Inner lengthwise wall of an arched robot-tool frame; it stiffens the frame and carries its air and electrical blocks. Each frame has two, so 300 a year.

- Datum: middle of the frame's top face, x along, z up.
- Above: a folded 4 mm sheet, flat for 188 mm, then falling 14° for 153 mm each way; inside bend radius 8 mm.
- At the ends: plates 115 mm deep, whose inner faces lie 9 mm in from the arms' ends.
- One rib holds a regulator (17 mm inlet stub at x −13, z −58), an M16 panel plug at x 13, z −58, and a junction box on one arm, at a point 68 mm from its end and 58 mm below its top. The other holds a valve block with a 16 mm silencer at x −13, z −58.
- Regulator, valve block and box each have two M4 threads, 16 mm above and below the point given.
- Behind each rib, 73.5 mm off: the frame's outer wall, with a 53 mm hole at x 0, z −58 and one on each arm, 68 mm from its end and 58 mm below its top. A driver reaches the M4 screws through them.
- Two sensor leads with 10 mm plugs cross each rib on one arm, 27 mm from its end, 80 mm below its top.
- Bending: 172 N m a rib.

Two ribs with different equipment could be two parts. Drilling every opening in both makes them one, at the cost of a few unused holes.

The blank is laser-cut from 4 mm S355 and its edges are broken on the mill. It is 115 mm deep, follows the underside of the top with 8 mm corners, and stops 9 mm short of each arm's end to meet the end plates.

An 18 mm hole passes either the regulator's stub or the silencer, and a 16.5 mm hole takes the panel plug. Pairs of 4.5 mm holes let M4 screws come in from behind, so the blocks need no brackets. The lead holes are 14 mm, so a sensor can be changed with its moulded plug on. They are repeated on both arms because the leads cross one rib on one arm and the other rib on the opposite one.

The openings at x −13 lie close to mid-depth, where bending is low: 172 N m over about 8,400 mm³ is 20 MPa.

The part in CadQuery (millimetres):

```python
"""Frame rib, drawn flat: x is the frame's x, y is the frame's z, and the sheet's thickness runs along z."""

import math
import cadquery as cq

BOTH = (1, -1)
CLEAR = {3: 3.4, 4: 4.5, 5: 5.5, 6: 6.6, 8: 9, 10: 11}


def sin(angle):
    return math.sin(math.radians(angle))


def cos(angle):
    return math.cos(math.radians(angle))


def tan(angle):
    return math.tan(math.radians(angle))


LEAD_ENTRY, LEAD_HOLE = (-156, -14), 14  # where the switches' leads go into the frame; their moulded plugs pass the hole
SLOPE = 14
FRAME_MIDDLE = 188
FRAME_ARM = 153
FRAME_DEPTH = 119
SKIN = 4
SKIN_RADIUS = 8
FRAME_TOP = 66  # above the centre line of the gripper at each end; LEAD_ENTRY's second figure is measured from the same line
FRAME_HOLE_IN = 68
FRAME_HOLE_DOWN = 58
FRAME_END = 9
BLOCK_SCREWS = [(0, s * 16) for s in BOTH]
INLET_X, INLET_HOLE, PLUG_X, PLUG_HOLE = -13, 18, 13, 16.5
RIB_LEAD_IN = 27  # the leads' hole, from the frame's end


def on_arm(side, inward, down):
    """A point of the frame's side view, measured from an end and down from the sloping top."""
    along = FRAME_ARM - inward
    return side * (FRAME_MIDDLE / 2 + along * cos(SLOPE) - down * sin(SLOPE)), -along * sin(SLOPE) - down * cos(SLOPE)


def arch(down, inward=0):
    """The frame's bent line at a depth under its top, from left to right."""
    knee = FRAME_MIDDLE / 2 - down * tan(SLOPE / 2)
    return [on_arm(-1, inward, down), (-knee, -down), (knee, -down), on_arm(1, inward, down)]


RIB_OPENINGS = [(INLET_HOLE, [(INLET_X, -FRAME_HOLE_DOWN)]), (PLUG_HOLE, [(PLUG_X, -FRAME_HOLE_DOWN)]),
                (LEAD_HOLE, [on_arm(s, RIB_LEAD_IN, FRAME_TOP - LEAD_ENTRY[1]) for s in BOTH]),
                (CLEAR[4], [p for _, up in BLOCK_SCREWS for p in ((INLET_X, up - FRAME_HOLE_DOWN), on_arm(1, FRAME_HOLE_IN, FRAME_HOLE_DOWN - up))])]


rib = (
    cq.Workplane("XY")
    .polyline(arch(SKIN, FRAME_END) + arch(FRAME_DEPTH, FRAME_END)[::-1])
    .close()
    .extrude(SKIN)
    .edges("|Z")
    .edges(">Y")
    .fillet(SKIN_RADIUS)
)
for d, places in RIB_OPENINGS:
    rib = rib.faces(">Z").workplane(origin=(0, 0, 0)).pushPoints(places).hole(d)

result = rib
```
